- Insulating mount for a two-pole plug-on breaker, 240 V and 125 A, on an earthed steel bridge.
- Datum: on the bridge, midway between the two stab screws; y up, z toward the front. The bridge is flat to x = ±72 and up to y = 30. Lugs of a neutral bar begin at y = -100.
- Screws: M6 at x = ±36.5, y = 0. Each clamps a 3 mm strap and a 2.5 mm stab on a seat at z = 25 and reaches 10.5 mm below it. The lower ends of strap and stab are at y = -9.5.
- Breaker: 50.8 mm wide, from y = -66.5 to 9.5, underside at z = 30.5. Each pole's heel, at x = ±12.7, needs a catch with 6 mm under it. The breaker then swings down onto the stabs.
- Live metal stays 9.5 mm from steel through air.
- A fault pushes the screws apart with 0.9 kN.
- 10,000 a year.

The base has to carry live joints over steel and also locate the breaker. Compression-moulded glass polyester does both: it insulates, and keeps its shape beside warm conductors.

- **Deck:** 104 x 96 mm, 25 mm high and hollow, with 4 mm top and walls. The screw tips end 14.5 mm above the bridge.
- **Inserts:** hexagonal brass, M6, 9 mm long, flush with the deck, so each joint is clamped on metal.
- **Fault:** across the middle, less two 12 mm wells for the fixing screws, the deck keeps 72 x 4 = 288 mm². 900 / 288 = 3 MPa. The screws lie 32 mm off the deck's middle, so the pull also bends it in its own plane: 900 x 32 / (4 x 96² / 6) = 5 MPa at the edge near them, where the wells count for little. Together that makes 8 MPa, still little for a material that bears about 30 MPa in tension.
- **Ridge:** it crosses the deck 0.3 mm from the ends of straps and stabs and keeps them from turning.
- **Rails:** two, 5.5 mm high, level with the stabs' feet, so the breaker is borne along its length.
- **Hooks:** one for each pole, on a wall behind the heel. Windows in the deck let the mould's lower core form their undersides, so no slide is needed.

CAD program (build123d, mm):

```python
"""Breaker base. About the stabs' bolts. The breaker's heel goes under the hooks, and it swings down onto the stabs and the rails."""

from build123d import *

WIDTH = 1348
PLAY = 0.3
DRAFT = 1
NUT_AF = 10
INSERT_L = 9
CLEAR = 5.5
WELL = 12
BREAKER_BRIDGE_H = 60
JAW_X = 36.5
JAW_L = 19
DECK = 4
FOOT = 5
STRAP_T = 3
STRAP_END = JAW_L / 2
STAB_H = 85
STAB_T = 2.5
POLE = 25.4
BREAKER_L = 76
BASE_W, BASE_L, BASE_Y, BASE_SCREWS, HOOK_W = 104, 96, -32, [(0, -24), (0, -50)], 12
HOOK_Y, STAB_BOLTS = STRAP_END - BREAKER_L, [(-JAW_X, 0), (JAW_X, 0)]
CUT = Mode.SUBTRACT
ACROSS = {"x": (Plane.YZ, Vector(1, 0, 0)), "y": (Plane.XZ, Vector(0, 1, 0)), "z": (Plane.XY, Vector(0, 0, 1))}


def prism(sketch, axis, start, end, mode=Mode.ADD):
    """A sketch in the two other coordinates, extruded along the axis."""
    plane, way = ACROSS[axis]
    extrude(Pos(way * start) * (plane * sketch), end - start, dir=way, mode=mode)


def both(points):
    """The right half of a symmetric line, from the middle outward, with its left half before it."""
    return [(-x, y) for x, y in reversed(points)] + list(points)


def holes(d, places, axis="z", start=-WIDTH, end=WIDTH, mode=CUT):
    with BuildSketch() as sketch, Locations(*places):
        Circle(d / 2)
    prism(sketch.sketch, axis, start, end, mode)


def windows(size, places, r=0, axis="z", start=-WIDTH, end=WIDTH, mode=CUT):
    with BuildSketch() as sketch, Locations(*places):
        RectangleRounded(*size, r) if r else Rectangle(*size)
    prism(sketch.sketch, axis, start, end, mode)


def drafted(size, places, start, end, r=1.5, mode=Mode.ADD, draft=DRAFT):
    """Moulded pads or pockets, round or oblong, that narrow from start to end."""
    with BuildPart() as pad:
        with BuildSketch():
            RectangleRounded(*size, r) if isinstance(size, tuple) else Circle(size / 2)
        extrude(amount=abs(end - start), taper=draft)
    add([Pos(x, y, start) * Rot(180 * (end < start), 0, 0) * pad.part for x, y in places], mode=mode)


def insert_form(flats):
    """A hexagon with a groove, its top at z = 0."""
    with BuildPart() as insert:
        with BuildSketch(Plane.XY, Plane.XY.offset(-2 * INSERT_L / 3)):
            RegularPolygon(flats / 2, 6, major_radius=False)
        extrude(amount=-INSERT_L / 3)
        holes(flats - 1, [(0, 0)], "z", -INSERT_L, 0, Mode.ADD)
    return insert.part


def inserts(places, top, flats=NUT_AF):
    """They lie flush, so a joint that carries current is clamped on metal alone."""
    return [Pos(x, y, top) * insert_form(flats) for x, y in places]


def hollow_base(size, middle, deck, screws, bolts):
    """A moulded deck on a rim, with wells for its fixing screws and inserts for the bolts."""
    drafted(size, [middle], 0, deck, 6)
    drafted(tuple(side - 2 * DECK for side in size), [middle], 0, deck - DECK, 2, CUT)
    drafted(WELL + 2 * DECK, screws, deck - DECK, 0)
    drafted(WELL, screws, deck, FOOT, mode=CUT)
    drafted(2 * NUT_AF, bolts, deck - DECK, deck - INSERT_L)
    add(inserts(bolts, deck), mode=CUT)
    drafted(CLEAR, screws, FOOT, 0, mode=CUT)


def hook_cores():
    """The windows under the breaker base's hooks."""
    deck = STAB_H - BREAKER_BRIDGE_H
    with BuildPart() as cores:
        drafted((HOOK_W + 3, 7), [(x, HOOK_Y + 2.8) for x in (-POLE / 2, POLE / 2)], deck - DECK, deck + STRAP_T + STAB_T + 6, 0.8)
    return cores.part


deck, bed = STAB_H - BREAKER_BRIDGE_H, STAB_H - BREAKER_BRIDGE_H + STRAP_T + STAB_T
poles, front, heel = (-POLE / 2, POLE / 2), -STRAP_END - PLAY - DECK / 2, HOOK_Y - DECK / 2
with BuildPart() as base:
    hollow_base((BASE_W, BASE_L), (0, BASE_Y), deck, BASE_SCREWS, STAB_BOLTS)
    drafted((BASE_W - 8, DECK), [(0, front)], deck, bed)
    drafted((DECK, front - heel), both([(POLE - 2.5, (front + heel) / 2)]), deck, bed)  # they bear it from end to end
    drafted((2 * POLE + DECK, DECK), [(0, heel)], deck, bed + 9)
    windows((HOOK_W, 6), [(x, HOOK_Y + 1) for x in poles], start=bed + 6, end=bed + 9, mode=Mode.ADD)
    add(hook_cores(), mode=CUT)

result = base.part
```
